In the open bay of a TV stand, a player 430 mm wide, 350 mm deep and 8 kg stands on this shelf, and people pull the player forward to reach its leads. The bay is 560 mm wide between two dividers and 424 mm deep from the front edge to the back; plugs 20 mm thick must pass behind the shelf. It rests on four 5 mm pins, which stand 10 mm out of the dividers 37 and 357 mm behind the front edge. The yearly need is 10,000.

The shelf must stay put when the player is dragged, yet lift out by hand. Four seats in its underside, 6 mm wide and 4 mm deep, drop over the pins and lock it front to back. They run 12 mm in from the ends, which also stops a pin from working out by more than about 4 mm of the 10 mm in its hole.

The board is 16 mm MDF, 557 x 397.5 mm. That gives 1.5 mm of play at each side, sets the front 1.5 mm back and leaves 25 mm behind for the plugs. Under 8 kg at mid-span it sags 78 × 557³ / (48 × 3,000 × 136,000) = 0.7 mm.

It is sawn to size, and the router cuts the seats with round ends, as the cutter leaves them.

CAD program (CadQuery, mm):

```python
"""Shelf. Underside up, with the origin at the middle of the underside and the front toward -Y. Four seats drop over the pins and keep it from sliding out."""

import cadquery as cq

DEPTH = 457
BAY_W = 560
SHELF_T = 16
SHELF_PLAY = 1.5
SHELF_GAP = 25  # behind the shelf, for the plugs to pass
BACK_T = 3
BACK_INSET = 10
DOOR_T, DOOR_GAP = 18, 2
PIN_EDGE = 37
PIN_PITCH = 320
SEAT_W, SEAT_L, SEAT_DEPTH = 6, 12, 4
CASE_D = DEPTH - DOOR_T - DOOR_GAP
INNER_D = CASE_D - BACK_INSET - BACK_T
SHELF_W, SHELF_D = BAY_W - 2 * SHELF_PLAY, INNER_D - SHELF_PLAY - SHELF_GAP
SHELF_Y, PIN_Y = (SHELF_D - CASE_D) / 2 + SHELF_PLAY, (PIN_PITCH - CASE_D) / 2 + PIN_EDGE

shelf = (
    cq.Workplane("XY", origin=(0, 0, -SHELF_T))
    .box(SHELF_W, SHELF_D, SHELF_T, centered=(True, True, False))
    .faces(">Z")
    .workplane(origin=(0, PIN_Y - SHELF_Y, 0))
    .rarray(SHELF_W, PIN_PITCH, 2, 2)
    .slot2D(2 * SEAT_L, SEAT_W)
    .cutBlind(-SEAT_DEPTH)
)

result = shelf
```
